- Turns a robot's forearm through 90° from the elbow joint's axis, with the arm's leads inside.
- Datum: joint axis z, with z 0 at the seam; the elbow lies below it.
- Joint side: a spigot of 99.9 mm, 16 long, with eight radial M4 threads at half its depth.
- Forearm: a tube of 69.85 mm outside, axis along x at z -50, its end 53 mm from the joint axis. It is bonded with 0.25 mm a side. A 5 x 8 spring pin at x 63, from below, fixes its angle.
- Three leads come down the joint's axis and turn into the tube.
- Load: 61 N m held, 200 N m at the joint's peak torque.
- Indoors; 40 a year.

Leads have to turn a corner inside a closed part, which calls for a cored casting. A356 is sand-cast over one core, then milled at just the two openings.

The barrel is 120 mm across and 94 deep, with a domed end and a wall of about 5 mm. At the joint it thickens to 10 mm round the socket. Countersunk M4 heads sink there, and the 2 mm of stock per side comes off without thinning it.

The neck tapers to 77 mm at its mouth and gives the tube 25 mm of bond. Its weakest ring is the mouth, with 3.25 mm of wall and a section modulus of about 13,300 mm³. Even the full 200 N m would give only 15 MPa. The tube stops on a shoulder at x 53, so the forearm's length doesn't depend on the glue.

The model, in FreeCAD:

```python
"""Elbow."""

import math
import FreeCAD as App
import Part
from FreeCAD import Vector

CLEAR = {2.5: 2.9, 3: 3.4, 4: 4.5, 5: 5.5, 6: 6.6, 8: 9}  # ISO 273, medium
SUNK = 0.2  # a countersunk head lies this far under its face
EDGE = 0.5  # lead-in chamfer of turned pieces
ELBOW_D, ELBOW_OFF, ELBOW_DEEP, ELBOW_NECK, ELBOW_SEAT = 120, 50, 94, 78, 53
LINK_GAP = 0.5
CLOCK_PIN = (5, 8)
CLOCK_AT = 10
LARGE_SOCKET, LARGE_SPIGOT, LARGE_SCREW, LARGE_RADIALS = 100, 16, 4, 8
SMALL_TUBE, SMALL_CLOCK = 69.85, 2.2
X, Y, Z = Vector(1, 0, 0), Vector(0, 1, 0), Vector(0, 0, 1)


def polar(radius, angle, z=0):
    return Vector(radius * math.cos(math.radians(angle)), radius * math.sin(math.radians(angle)), z)


def round_about(d, count, z):
    """Places on a barrel's side, half a pitch off its x axis."""
    return [(polar(d / 2, 360 * (k + 0.5) / count, z), polar(1, 360 * (k + 0.5) / count)) for k in range(count)]


def drill(shape, spots, d, depth, above=0.5):
    return shape.cut([Part.makeCylinder(d / 2, depth + above, at + normal * above, normal * -1) for at, normal in spots])


def clearance(shape, spots, size, depth):
    return drill(shape, spots, CLEAR[size], depth + 0.5)


def countersink(shape, spots, size, depth):
    """For ISO 10642 heads."""
    shape = clearance(shape, spots, size, depth)
    top, bottom = 1.12 * size + SUNK + 0.2, size / 4
    return shape.cut([Part.makeCone(top, bottom, top - bottom, at + normal * 0.2, normal * -1) for at, normal in spots])


def elbow_body(wall, top, reach, socket=None):
    """The elbow's outside, or with wall its room: a domed barrel under z = 0, and a neck along x."""
    r, dome = ELBOW_D / 2 - wall, ELBOW_D / 2 - wall - 3
    bottom = wall - ELBOW_DEEP
    if socket:
        mouth = [Vector(-r, 0, -LARGE_SPIGOT - 12), Vector(-socket / 2, 0, -LARGE_SPIGOT - 4), Vector(-socket / 2, 0, top)]
    else:
        mouth = [Vector(-r, 0, top)]
    start, end = Vector(dome - r, 0, bottom), Vector(-r, 0, bottom + dome)
    slant = dome * math.sqrt(0.5)
    middle = Vector(dome - r - slant, 0, bottom + dome - slant)
    arc = Part.Arc(start, middle, end).toShape()
    sides = Part.makePolygon([end, *mouth, Vector(0, 0, top), Vector(0, 0, bottom), start])
    barrel = Part.Face(Part.Wire([arc, *sides.Edges])).revolve(Vector(0, 0, 0), Z, 360)

    origin = Vector(0, 0, -ELBOW_OFF)
    if wall:
        neck = Part.makeCylinder((SMALL_TUBE - 6) / 2, reach, origin, X)
    else:
        neck = Part.makeCone((SMALL_TUBE + 16) / 2, (SMALL_TUBE + 7) / 2, reach, origin, X)
    return barrel.fuse(neck).removeSplitter()


def bore(shape, d, depth, mouth, inward):
    """A socket with a lead-in at its mouth."""
    shape = shape.cut(Part.makeCylinder(d / 2, depth, mouth, inward))
    return shape.cut(Part.makeCone(d / 2 + EDGE, d / 2, EDGE, mouth, inward))


seat = SMALL_TUBE + LINK_GAP
elbow = elbow_body(0, 0, ELBOW_NECK)
CAST_STOCK = 2
elbow = elbow.cut(elbow_body(5, 1, ELBOW_NECK + 1, LARGE_SOCKET - 2 * CAST_STOCK))
elbow = bore(elbow, LARGE_SOCKET, LARGE_SPIGOT + 0.3, Vector(0, 0, 0), Z * -1)
elbow = bore(elbow, seat, ELBOW_NECK - ELBOW_SEAT, Vector(ELBOW_NECK, 0, -ELBOW_OFF), X * -1)

radial_screws = round_about(ELBOW_D, LARGE_RADIALS, -LARGE_SPIGOT / 2)
elbow = countersink(elbow, radial_screws, LARGE_SCREW, (ELBOW_D - LARGE_SOCKET) / 2)

# The outer end of the pin that crosses the link's tube
ELBOW_PIN = (Vector(ELBOW_SEAT + CLOCK_AT, 0, -ELBOW_OFF - SMALL_TUBE / 2 - SMALL_CLOCK), Z * -1)
elbow = drill(elbow, [ELBOW_PIN], *CLOCK_PIN, above=4)

result = elbow.removeSplitter()
Part.show(result)
```
